Under the bow of a plastic-floored underwater vehicle runs a cross member that takes an arm's load out to both sides. Twelve a year, in sea water.

Datum: x from its centreline, forward; y from mid-vehicle, to port. The floor's underside is its top; the ground is 52 mm lower.

From above, into threads:
- arm base, M8: x ±19, y 194, 238, 282, 326
- floor, M8: x 0, y −360, −240, 360
- strip, M6: x ±18, y −90, 0, 90

From below, passing through:
- two deck supports, M8: x 4, y ±138
- a sonar, M6: x 0, y −340, −260

Each end meets an upright face at y ±431, with M8 screws at x ±10 and 6 mm dowels at x ±25, all 15.9 mm below the floor.

The arm twists it by 160 N m about its own length, and the claw is 736 mm ahead, so twist shows.

Twist decides, and most of it goes to the nearer end: 160 × 691/862 = 128 N m. A solid 63.5 × 31.75 mm bar in 6061 turns by 128 000 × 171 / (26 000 × 465 000) = 0.0018 rad on that side. That is 1.3 mm at the claw, which an operator won't notice, and the shear stress is only 8 MPa.

The width also leaves 12.7 mm from the arm's bolt rows to the edge. The depth lets the M8 threads be 23 mm long and still end blind, and keeps the underside 20 mm off the ground.

It is flat bar, sawn to 862 mm, drilled and hard anodised; a welded box would be lighter but would need inserts at every bolt.

At the ends, dowels 50 mm apart carry the twist: 128/0.05 = 2.6 kN each, or 53 MPa on 8 mm of hole. The screws between them only clamp.

CAD program (FreeCAD, mm):

```python
"""Bow beam. Its underside is z = 0, so the floor lies on z = 31.75; x and y are the brief's."""

import FreeCAD as App
import Part
from FreeCAD import Vector

WIDTH = 940
PLATE = 20                                  # side plates, deck, floor, boom brackets
INSIDE = WIDTH / 2 - PLATE
BEAM_T = 19.05                              # thickness of the arm base and of the upright pieces at this beam's ends
BOW_X, BOW_BEAM = 758, (63.5, 31.75)        # the beam under the bow strip
STANCHION_Y = 138
ARM_AT = (941, 240, 225)
MULTIBEAM_AT = (740, -300)
PITCH = {6: 1, 8: 1.25}
CLEAR = {6: 6.6, 8: 9}
UP = Vector(0, 0, 1)
DOWN = Vector(0, 0, -1)
LEAD = 0.5                                  # a cutter starts this far outside the face


def plain(at, along, d, depth):
    """A drilled hole."""
    return Part.makeCylinder(d / 2, depth + LEAD, at - along * LEAD, along)


def drill_point(at, along, d):
    """The drill's point at the end of a blind hole."""
    return Part.makeCone(d / 2, 0, 0.3 * d, at, along)


def clear(at, along, m, depth):
    return plain(at, along, CLEAR[m], depth + LEAD)


def tapped(at, along, m, depth):
    core = round(m - PITCH[m] + 0.001, 1)
    runout = 2.5 * PITCH[m]
    end = at + along * depth
    return plain(at, along, m, depth).multiFuse([
        Part.makeCylinder(core / 2, runout, end, along),
        drill_point(end + along * runout, along, core),
    ])


def dowel_seat(at, along, depth):
    """A 6 mm dowel is pressed down to the floor of this hole."""
    return plain(at, along, 5.97, depth).fuse(drill_point(at + along * depth, along, 5.97))


STANCHIONS = [(BOW_X + 4, s * STANCHION_Y) for s in (-1, 1)]
BOW_SCREWS = [(BOW_X, y) for y in (-360, -240, 360)]
ARM_BOLTS = [(BOW_X + x, ARM_AT[1] + 20 + y) for x in (-19, 19) for y in (-66, -22, 22, 66)]
MULTIBEAM_BOLTS = [(BOW_X, MULTIBEAM_AT[1] + y) for y in (-40, 40)]
BOW_PLATE_BOLTS = [(BOW_X + x, y) for x in (-18, 18) for y in (-90, 0, 90)]
BOW_BAR = (BOW_BEAM[0], 2 * (INSIDE - BEAM_T), BOW_BEAM[1])
BOW_ROD_SCREWS = [clear(Vector(x - BOW_X, y, 0), UP, 8, BOW_BEAM[1]) for x, y in STANCHIONS]
MULTIBEAM_SCREWS = [clear(Vector(x - BOW_X, y, 0), UP, 6, BOW_BEAM[1]) for x, y in MULTIBEAM_BOLTS]
END_SCREW_X = (-10, 10)
END_DOWEL_X = (-25, 25)
BOW_DOWELS = [dowel_seat(Vector(x, s * BOW_BAR[1] / 2, BOW_BEAM[1] / 2), Vector(0, -s, 0), 8) for s in (-1, 1) for x in END_DOWEL_X]
BOW_BEAM_HOLES = (BOW_ROD_SCREWS + MULTIBEAM_SCREWS + BOW_DOWELS
                  + [tapped(Vector(x - BOW_X, y, BOW_BEAM[1]), DOWN, 8, 23) for x, y in ARM_BOLTS + BOW_SCREWS]
                  + [tapped(Vector(x - BOW_X, y, BOW_BEAM[1]), DOWN, 6, 15) for x, y in BOW_PLATE_BOLTS]
                  + [tapped(Vector(x, s * BOW_BAR[1] / 2, BOW_BEAM[1] / 2), Vector(0, -s, 0), 8, 19) for x in END_SCREW_X for s in (-1, 1)])

beam = Part.makeBox(*BOW_BAR, Vector(-BOW_BAR[0] / 2, -BOW_BAR[1] / 2, 0))

result = beam.cut(BOW_BEAM_HOLES)
Part.show(result)
```
